A drone's arm is a tube split lengthwise. Design the outer upper half, which closes over motor and gears; 400,000 a year. Origin in mm: where the upright rotor axis crosses the motor's axis, x outward.

The lower half meets it at z 0: a tube of 10 with a pod of 13 round the origin. Two pegs on it rise 1.2 at (-3.9, ±4.05). A 1.2 screw comes up at x 7.05 and ends at z 2.4. Inboard, another cover begins at x -26.5. It is 8.1 across inside, has a screw well 5 across at x -30.5 and is screwed down hard; use it to hold your inner end.

The motor can, 7 across, runs from x -7.3 to -23.3. It loses about 1 W in hover and mustn't turn; two ribs in the lower half, bored to 6.94, carry it at x -14.85 and -19.85. A bush flange, 3.5 across, ends at z 4.35. The 1.46 shaft passes upward to a propeller hub that starts at z 6.5. Expect blows on the pod in crashes.

Crashes and cooling decide this piece. I mould it in tough ABS with a 0.95 mm wall, and keep every opening in the line of draw so the tool needs no slides.

Six cross slots, 6.8 x 1.3 mm at 2.5 mm pitch, lie over the motor. Six more radial slots open the pod. Between the cross slots, two ribs are bored to 6.94 mm for the 7 mm can, so the closing screws squeeze it and stop it turning.

At the inner end a tongue runs on to x -35 under the neighbouring cover, with a hole round its screw well. That ties the two covers together, and a blow on the pod loads the whole tube instead of only the tip screw.

A collar round the shaft ends at z 6.3, 0.2 mm below the propeller. The bush's flange has 0.1 mm above it, so the cover closes without pressing on it. A boss at the tip takes the screw.

The model, in CadQuery:

```python
"""Arm cover."""

import math
import cadquery as cq

WALL = 1.0
DRAFT = 0.6
ARM_L = 42.5
TUBE_D, POD_D, BLEND_R, ARM_WALL = 10.0, 13.0, 22.0, 0.95
COVER_X = -26.5
ROOT_SCREW_X = -30.5
TIE_X = -35.0
ROOT_WELL_D = 5.0
VENTS, VENT_X, VENT_PITCH, VENT_W, VENT_L = 6, -23.6, 2.5, 1.3, 6.8
POD_VENTS = [(30, 3.3, 1.9), (90, 3.3, 2.6), (128, 4.4, 2.7)]  # angle, inner radius, height of the outer end
POD_VENT_W, COLLAR_D, COLLAR_TOP, COLLAR_BORE, COLLAR_FLOOR = 1.2, 5.3, 6.3, 4.1, 5.9
LUG_X, LUG_Y, LUG_D, LUG_H = -5.3, 4.8, 2.1, 2.7
TIP_X, TIP_BELOW, TIP_ABOVE = 7.05, (3.15, 2.6), (2.75, 3.7)
TIP_SCREW_L = 5.0
TIP_PILOT_D = 0.9
MOTOR_D = 7.0
CHEEK_OUT = 3.75
FLANGE_D = 3.5
FLANGE_T = 0.6
SHAFT_D = 1.46
CRADLE_PRESS = 0.06
BUSH_TOP = CHEEK_OUT + FLANGE_T
LUGS = [(LUG_X, way * LUG_Y) for way in (1, -1)]
MOTOR_CRADLES = [VENT_X + VENT_PITCH * k for k in (1.5, 3.5)]


def tan(degrees):
    return math.tan(math.radians(degrees))


def pin(d, z0, z1, at=(0, 0)):
    """A round boss or hole from its root at z0 to its end at z1, where it is d across."""
    height = abs(z1 - z0)
    cone = cq.Solid.makeCone(d / 2 + height * tan(DRAFT), d / 2, height, cq.Vector(*at, z0), cq.Vector(0, 0, z1 - z0))
    return cq.Workplane(obj=cone)


def stud(d, z0, z1, at, r):
    """A boss that rises to z1, with its end rounded."""
    return pin(d, z0, z1, at).faces(">Z").edges().fillet(r)


def prism(width, length, x, z0, z1):
    """A drafted rib, pad or pocket from its root at z0 to its end at z1, where it has this outline."""
    by = abs(z1 - z0) * tan(DRAFT)
    return (
        cq.Workplane(origin=(x, 0, z0))
        .rect(width + 2 * by, length + 2 * by)
        .workplane(offset=z1 - z0)
        .rect(width, length)
        .loft(ruled=True)
    )


def arm_half(inset):
    """The upper half of tube, blend and ball-shaped pod."""
    tube, pod, blend = TUBE_D / 2 - inset, POD_D / 2 - inset, BLEND_R + inset
    centre = (-math.sqrt((pod + blend) ** 2 - (tube + blend) ** 2), tube + blend)
    meet = tuple(c * pod / (pod + blend) for c in centre)
    return (
        cq.Workplane("XY")
        .moveTo(-ARM_L, 0)
        .lineTo(-ARM_L, tube)
        .lineTo(centre[0], tube)
        .tangentArcPoint(meet, relative=False)
        .threePointArc((0, pod), (pod, 0))
        .close()
        .revolve(180, (0, 0, 0), (1, 0, 0))
    )


def pod_vents():
    vents = []
    for angle, inner, height in POD_VENTS:
        vent = (
            cq.Workplane(origin=(inner + 2.5, 0, height))
            .slot2D(5, POD_VENT_W)
            .extrude(POD_D / 2 - height, taper=-DRAFT)
            .faces("<Z")
            .edges()
            .fillet(0.4 * POD_VENT_W)
        )
        vents += [vent.rotate((0, 0, 0), (0, 0, 1), way * angle) for way in (1, -1)]
    return vents


def pod_half(collar_top, tip_d, tip_height, bush_play):
    """Shell, collar, lugs, tip boss, the bush's seat and the pod's vents."""
    above = cq.Workplane(origin=(0, 0, collar_top - 0.1)).box(2 * POD_D, 2 * POD_D, 5, centered=(True, True, False))
    half = (
        arm_half(0)
        .cut(above)
        .union(stud(COLLAR_D, 4.3, collar_top, (0, 0), 0.25))
        .union(stud(tip_d, 0, tip_height, (TIP_X, 0), 0.3))
        .union(prism(2.4, 1.6, TIP_X - 1.3, 0, tip_height - 0.4))
    )
    for at in LUGS:
        half = half.union(stud(LUG_D, 0, LUG_H, at, 0.6))
    half = half.cut(arm_half(ARM_WALL).cut(pin(FLANGE_D + 2, 7, BUSH_TOP - 0.45)))
    half = half.cut(pin(FLANGE_D + 0.1, 0, BUSH_TOP + bush_play))
    for vent in pod_vents():
        half = half.cut(vent)
    return half


def motor_cradle(x):
    """A rib round the upper half of the motor's can. The arm's screws squeeze the can between these, so that it cannot turn."""
    rib = prism(WALL, TUBE_D, x, TUBE_D / 2, 0).intersect(arm_half(ARM_WALL / 2))
    return rib.cut(cq.Workplane("YZ", origin=(x - 2, 0, 0)).circle((MOTOR_D - CRADLE_PRESS) / 2).extrude(4))


def cross_vents():
    return (
        cq.Workplane(origin=(0, 0, 2))
        .pushPoints([(VENT_X + k * VENT_PITCH, 0) for k in range(VENTS)])
        .slot2D(VENT_L, VENT_W, 90)
        .extrude(4)
    )


def make_arm_cover():
    start = COVER_X + 0.03
    behind = cq.Workplane(origin=(start - 10, 0, 0)).box(20, 2 * TUBE_D, 2 * TUBE_D)
    cover = pod_half(COLLAR_TOP, *TIP_ABOVE, 0.1).cut(behind)
    # The tongue that the root cover holds down; its eye ties the two covers together, so that the whole tube bears a blow on the pod
    bore = TUBE_D / 2 - ARM_WALL
    tongue = (
        cq.Workplane("XY")
        .polyline([
            (TIE_X, bore - 1),
            (COVER_X + 1.3, bore - 1),
            (COVER_X + 1.3, bore + 0.4),
            (start, bore + 0.4),
            (start, bore - 0.06),
            (TIE_X, bore - 0.06),
        ])
        .close()
        .revolve(180, (0, 0, 0), (1, 0, 0))
    )
    cover = cover.union(tongue).cut(pin(ROOT_WELL_D + 0.06, 6, -1, (ROOT_SCREW_X, 0)))
    for x in MOTOR_CRADLES:
        cover = cover.union(motor_cradle(x))
    tip_pilot = cq.Workplane(origin=(TIP_X, 0, -1)).circle(TIP_PILOT_D / 2).extrude(TIP_SCREW_L - TIP_BELOW[1] + 1.5)
    shaft_hole = cq.Workplane("XY").circle((SHAFT_D + 0.5) / 2).extrude(8)
    return (
        cover.cut(cross_vents())
        .cut(tip_pilot)
        .cut(shaft_hole)
        .cut(pin(COLLAR_BORE, 8, COLLAR_FLOOR))
    )


result = make_arm_cover()
```
